- Takes the blow when an air cylinder's piston reaches the end of its stroke; one sits on each piston face.
- Datum: the piston face it lies on.
- It is held by a hub on that face: a 14 mm groove, 0.8 mm wide, under a 14.8 mm barb that ends 2 mm up.
- It lands on the flat floor of a 28.5 mm recess. Metal meets metal when the piston face is 3.0 mm from that floor.
- At one end an air hole opens in the floor, from 11.6 mm radius outward, and must stay open. At the other, air comes from a 13 mm well in the middle.
- Each blow: 0.65 J, with up to 804 N of air behind it. The air must then be able to start the piston back.
- Greased, dry air, -20 to 80 °C.
- 10,000 a year.

The pad must absorb 0.65 J in about a millimetre and spring back every stroke. Polyurethane (TPU) of 95 Shore A is stiff and tough enough, and it moulds in one shot with the snap bead included.

I make it 4.2 mm thick, which gives 1.2 mm of travel before metal meets. I estimate the stiffness at 3.2 kN/mm. Stopping the load against 804 N then takes about 0.94 mm. That is 22% of the thickness and still to be tested.

The base is 26 mm across. Above a 1.5 mm rim it tapers to 22.6 mm, so the face ends at 11.3 mm radius and clears the air hole. Four notches, 2 mm wide and 0.8 mm deep, cross the face. Resting under 804 N the pad sinks only 0.25 mm, so they stay open and air reaches both sides of it.

The mould parts at the flat back, with the gate at the rim.

The part in CadQuery (millimetres):

```python
"""Cushion pad. Lies on z = 0; its bead snaps under the barb of the piston's hub."""

import cadquery as cq

PAD_OD, PAD_FACE_D, PAD_T, PAD_RIM = 26, 22.6, 4.2, 1.5  # it tapers above its rim, so that its face lands clear of the front air way
BARB_D, PAD_GROOVE_D, PAD_GROOVE_W = 14.8, 14, 0.8  # the pad snaps over this
NOTCHES, NOTCH_W, NOTCH_DEPTH = 4, 2, 0.8  # air crosses the pad at the end stop

pad = (
    cq.Workplane("XZ")
    .polyline([
        (PAD_GROOVE_D / 2, 0),
        (PAD_OD / 2, 0),
        (PAD_OD / 2, PAD_RIM),
        (PAD_FACE_D / 2, PAD_T),
        (BARB_D / 2 + 0.1, PAD_T),
        (BARB_D / 2, PAD_GROOVE_W),
        (PAD_GROOVE_D / 2, PAD_GROOVE_W),
    ])
    .close()
    .revolve(360, (0, 0), (0, 1))
)

notches = (
    cq.Workplane("XY", origin=(0, 0, PAD_T))
    .polarArray(PAD_OD / 2, 0, 360, NOTCHES)
    .rect(PAD_OD / 2, NOTCH_W)
    .extrude(-NOTCH_DEPTH)
)

result = pad.cut(notches)
```
